Design the lid of a drone's armour box. It shields the circuit boards from falls and from a 50 g net weight that arrives at 30 m/s, which is 22 J on one spot.

Take positions from the middle of the box. The lid lies on the rim of a tube, 76.2 mm square outside with 5 mm corners and 69.8 mm square inside. In the middle of each side the rim has a key, 15.5 mm wide and 1 mm high, through the full wall; the lid should pass sideways knocks to these keys. Just inside each key stands a motor plug, 11 mm wide and 5.4 mm thick, centred 31.2 mm out. Crews pull it upward by hand with the lid on.

Four threaded M3 posts stand at ±19, ±19. A flight controller hangs below on four M2 screws, 14.1 mm out on both centre lines. Outdoor use, light rain. We need 2,000 a year.

A sharp hit is a matter of hardness, so the lid is 450 HB wear steel. The dent takes up at most 22 J / 4.4 GPa = 5 mm³; an aluminium of 95 HB would give about 24 mm³. Steel costs mass, about 119 g here.

Thickness is 3 mm. The M3 countersinks go 1.7 mm deep and leave a 1.3 mm land under each head; a 2 mm plate would leave only 0.3 mm. Sunk heads also offer nothing for a stone to shear off.

One notch on each side does two jobs. At 16 mm wide it fits round the 15.5 mm key, and at 10 mm deep it reaches 28.1 mm from the middle, just past the plug's inner face at 28.5 mm. Its inner corners have a 2 mm radius, and its mouth is rounded by 0.6 mm.

The outline is laser cut, and the holes are drilled and countersunk in a jig. Tumbling breaks the edges before powder coating.

The part in FreeCAD (millimetres):

```python
"""Cover."""

from math import cos, hypot, radians, sin
import FreeCAD as App
import Part
from FreeCAD import Vector

BOX = 76.2
BOX_R = 5
COVER_T = 3
NOTCH_W, NOTCH_DEPTH, NOTCH_R, MOUTH_R = 16, 10, 2, 0.6
POST_PITCH = 38
FC_PITCH, FC_TURN = 20, 45  # the 20 x 20 mounting pattern of flight controllers
M3_CLEAR, M3_SINK = 3.4, 2.24 * 3  # seat of an ISO 10642 M3 head
M2_CLEAR, M2_SINK = 2.2, 2.24 * 2  # the M2 heads lie flush and no deeper, so that the screw tips clear the chips on the board under the flight controller
FACE = BOX / 2


def square(pitch):
    return [(x * pitch / 2, y * pitch / 2) for x, y in ((1, 1), (-1, 1), (-1, -1), (1, -1))]


def turned(x, y, degrees):
    a = radians(degrees)
    return x * cos(a) - y * sin(a), x * sin(a) + y * cos(a)


POSTS = square(POST_PITCH)
FC_SCREWS = [turned(x, y, FC_TURN) for x, y in square(FC_PITCH)]


def upright_edges(shape):
    return [e for e in shape.Edges if abs(e.tangentAt(e.FirstParameter).z) > 0.99]


def is_mouth(edge):
    c = edge.CenterOfMass
    return hypot(c.x, c.y) > FACE and min(abs(c.x), abs(c.y)) < NOTCH_W


def countersunk(x, y, clear, sink):
    depth = (sink - clear) / 2  # 90 degree countersink
    return [
        Part.makeCylinder(clear / 2, COVER_T, Vector(x, y, 0)),
        Part.makeCone(clear / 2, sink / 2, depth, Vector(x, y, COVER_T - depth)),
    ]


notch = Part.makeBox(2 * NOTCH_DEPTH, NOTCH_W, COVER_T, Vector(FACE - NOTCH_DEPTH, -NOTCH_W / 2, 0))
notch = notch.makeFillet(NOTCH_R, upright_edges(notch))
notches = [notch.rotated(Vector(0, 0, 0), Vector(0, 0, 1), angle) for angle in (0, 90, 180, 270)]

cover = Part.makeBox(BOX, BOX, COVER_T, Vector(-FACE, -FACE, 0))
cover = cover.makeFillet(BOX_R, upright_edges(cover))
cover = cover.cut(notches).removeSplitter()
cover = cover.makeFillet(MOUTH_R, [e for e in upright_edges(cover) if is_mouth(e)])

for x, y in POSTS:
    for tool in countersunk(x, y, M3_CLEAR, M3_SINK):
        cover = cover.cut(tool)
for x, y in FC_SCREWS:
    for tool in countersunk(x, y, M2_CLEAR, M2_SINK):
        cover = cover.cut(tool)

result = cover.removeSplitter()
Part.show(result)
```
